The shaft takes the drive from a sewer crawler's body into one leg of its carriage. Positions run outward from the crawler's middle plane, in mm.

- Coupling dog: pocket 12.2 × 27 from 76 to 81, lying across the dog's tongue; behind it a web from 72 to 76 with an 8.2 hole. The dog must stay on, yet float 0.5 sideways.
- Lip seal, for an 18 mm track, from 91.5 to 96.5; sewage inboard of it.
- Bearing 15 × 28 × 7, from 98.5 to 105.5.
- Pinion: bore 14.98, from 105.8 to 118.
- Leg wall: a fixed 15 mm hole, from 118.5 to 126.
- Bearing 12 × 24 × 6, from 128 to 134.
- A vertical 4 mm pin at 121.6, its tip 7.6 above the axis until pressed, must lock the shaft with the dog's tongue upright.
- The fixed housing begins at 90, with a 20 mm opening.
- Torque: 9 N m, either way.

Seal and bearings have to run true to one another, so all seats are turned in one chucking. The steel is 420: stainless for the wet end, and hard enough, once induction-hardened and ground, for the seal's track.

Two flats 12 mm apart on a 24 mm head drive the dog. A 7 mm nose passes the 8.2 hole with 0.6 to spare all round, and an M4 thread in it takes a button-head screw with a 12 mm washer, which holds the dog on while it floats; the 7.6 mm head alone would pass the hole. A 34 mm flange covers the housing's opening and ends 1 mm before it.

From the track a gentle cone leads down to 16.9 mm and guides the seal on. Shoulders at 98.5 and 128 both face outward, and stop the shaft against its bearings that way only; inward, the press fits of bearings and pinion hold it. The pinion has one 5 × 10 keyway; torsion in the 12 mm core there is 27 MPa.

At 121.6 the shaft is 14.5 mm thick, clear of the raised pin and of the wall's hole. A 4.2 mm hole, square to the flats, goes right through, so every half turn finds it.

The model, in CadQuery:

```python
"""Input shaft."""

import math
import cadquery as cq

SIDES = (1, -1)
PITCH = {1.6: 0.35, 2: 0.4, 2.5: 0.45, 3: 0.5, 4: 0.7, 5: 0.8, 6: 1}
KEYWAY = {3: (1.8, 1.4), 4: (2.5, 1.8), 5: (3, 2.3)}
OUTER_T = 2
LEG_OUT = 126
LEG_FLOOR = 118.5
LEG_OUTSIDE = LEG_OUT + OUTER_T
LOCK_PIN_X = 121.6
DOG_END = 81
DOG_POCKET = 76
DOG_WEB = 72
INPUT_TRACK = (18, 89, 97)  # of the input seal: diameter, from, to
PINION_KEY_AT = 112.7


def turned(*points):
    """A turned piece, through corners (diameter, z)."""
    section = cq.Workplane("XZ").polyline([(d / 2, z) for d, z in points]).close()
    return section.revolve(360, (0, 0), (0, 1))


def tapped(m, depth):
    """A blind thread going up from z = 0, with its tap drill going two pitches deeper."""
    core, floor = m - PITCH[m], depth + 2 * PITCH[m]
    return turned((0, 0), (m, 0), (m, depth), (core, depth), (core, floor), (0, floor + core / 2 * math.tan(math.radians(20))))


def shaft_keyway(d, width, length, z):
    return (
        cq.Workplane("YZ", origin=(d / 2 - KEYWAY[width][0], 0, z))
        .slot2D(length, width, 90)
        .extrude(width + 3)
    )


tip, flats, flange = DOG_WEB - 0.2, DOG_POCKET + 0.3, DOG_END + 0.2
track, start, end = INPUT_TRACK

shaft = turned(
    (0, tip), (7 - 2 * 0.3, tip), (7, tip + 0.3), (7, flats),
    (24 - 2 * 0.4, flats), (24, flats + 0.4), (24, flange),
    (34 - 2 * 0.5, flange), (34, flange + 0.5), (34, start - 0.5), (34 - 2 * 0.5, start),
    (track, start), (track, end), (16.9, 98.5), (15, 98.5),  # a 20 degree cone leads the seal on
    (15, LEG_FLOOR - 0.5), (14.5, LEG_FLOOR), (14.5, LEG_OUTSIDE), (12, LEG_OUTSIDE),
    (12, 134.5 - 0.5), (12 - 2 * 0.5, 134.5), (0, 134.5),
)

for s in SIDES:
    shaft = shaft.cut(cq.Workplane("XY", origin=(s * 13, 0, flange)).rect(14, 40).extrude(-10))

shaft = shaft.cut(tapped(4, 8).translate((0, 0, tip)))

# takes the lock pin when the tongue stands upright
shaft = shaft.cut(cq.Workplane("YZ", origin=(8, 0, LOCK_PIN_X)).circle(4.2 / 2).extrude(-16))

shaft = shaft.cut(shaft_keyway(15, 5, 10, PINION_KEY_AT))

result = shaft
```
